- Covers the open side of a ball bearing in a conveyor roller's end, and turns with the roller round a fixed hub.
- Must keep out grit of 1 mm and larger; water isn't a concern.
- Heights from the ball plane, outward positive.
- Cup around it: 36.05 mm bore, 2 mm inside corner radius, underside of the rim at +7 mm, rim opening 31.5 mm, rim's outer face at +8 mm.
- Below it, the end of a hardened ring at +5 mm, 34.1 to 36.1 mm in diameter, presses it against the rim. This is all that holds it.
- The bearing's inner parts reach +3.3 mm.
- Hub: 16.5 mm diameter, up to +10.5 mm. Under load it shifts 0.15 mm sideways and tilts 0.8° about the ball plane. No rubbing.
- Stay below +9 mm.
- 100,000 are needed each year.

Nothing loads this cover but its clamping, so 0.6 mm DC01 is enough, drawn in a press and zinc plated against rust.

The outside is 35.9 mm, a slip fit in the cup, with a 2 mm corner that follows the cup's own. The edge is trimmed at +5 mm, where the ring presses on it. Because that height sets the clamping, the part is restruck after trimming.

Two sloped steps, 0.7 mm at 29 mm diameter and 0.3 mm at 23 mm, bring the face up to +8 mm, level with the cup's rim. The first starts just inside the rim's opening.

The 17.5 mm hole leaves 0.5 mm round the hub. Sideways shift takes 0.15 mm, the slip fit 0.075 mm and the tilt 0.11 mm. So the gap stays between about 0.16 and 0.84 mm: it never rubs, and 1 mm grit can't pass.

The part in CadQuery (millimetres):

```python
"""Shield. Stepped dust cover; its edge lies in the casing's corner, and its face stands in the rim with a groove round it."""

from math import atan2, tan
import cadquery as cq

GAP_D = 17.5  # running gap round the hub
CASING_TOP = 8
CORNER_R = 3
CASING_T = 1
SHIELD_T, SHIELD_D = 0.6, 35.9
STEPS = (29, 0.7), (23, 0.3)  # diameter and rise of each step of the shield's face
STEP_W, STEP_R = 1, 0.6
SKIRT_H = CASING_TOP - CORNER_R
SHIELD_TOP = CASING_TOP - CASING_T


def shield_form(skin):
    """All that lies within the untrimmed shield's outside (skin 0) or inside (skin SHIELD_T)."""
    rim, face = SHIELD_D / 2 - skin, SHIELD_TOP - skin
    corners = {(rim, face): CORNER_R - CASING_T - skin}
    for d, rise in STEPS:
        step = d / 2 - skin * tan(atan2(rise, STEP_W) / 2)
        corners[step + STEP_W, face] = STEP_R + skin
        face += rise
        corners[step, face] = STEP_R + SHIELD_T - skin
    section = cq.Sketch().polygon([(0, 0), (rim, 0), *corners, (0, face), (0, 0)])
    for corner, radius in corners.items():
        nearest = cq.selectors.NearestToPointSelector((*corner, 0))
        section = section.vertices(nearest).fillet(radius).reset()
    return cq.Workplane("XZ").placeSketch(section).revolve(360, (0, 0, 0), (0, 1, 0))


outside, inside = shield_form(0), shield_form(SHIELD_T)
below = cq.Workplane("XY").circle(SHIELD_D).extrude(SKIRT_H)
gap = cq.Workplane("XY").circle(GAP_D / 2).extrude(2 * CASING_TOP)
shield = outside.cut(inside).cut(below).cut(gap)

result = shield
```
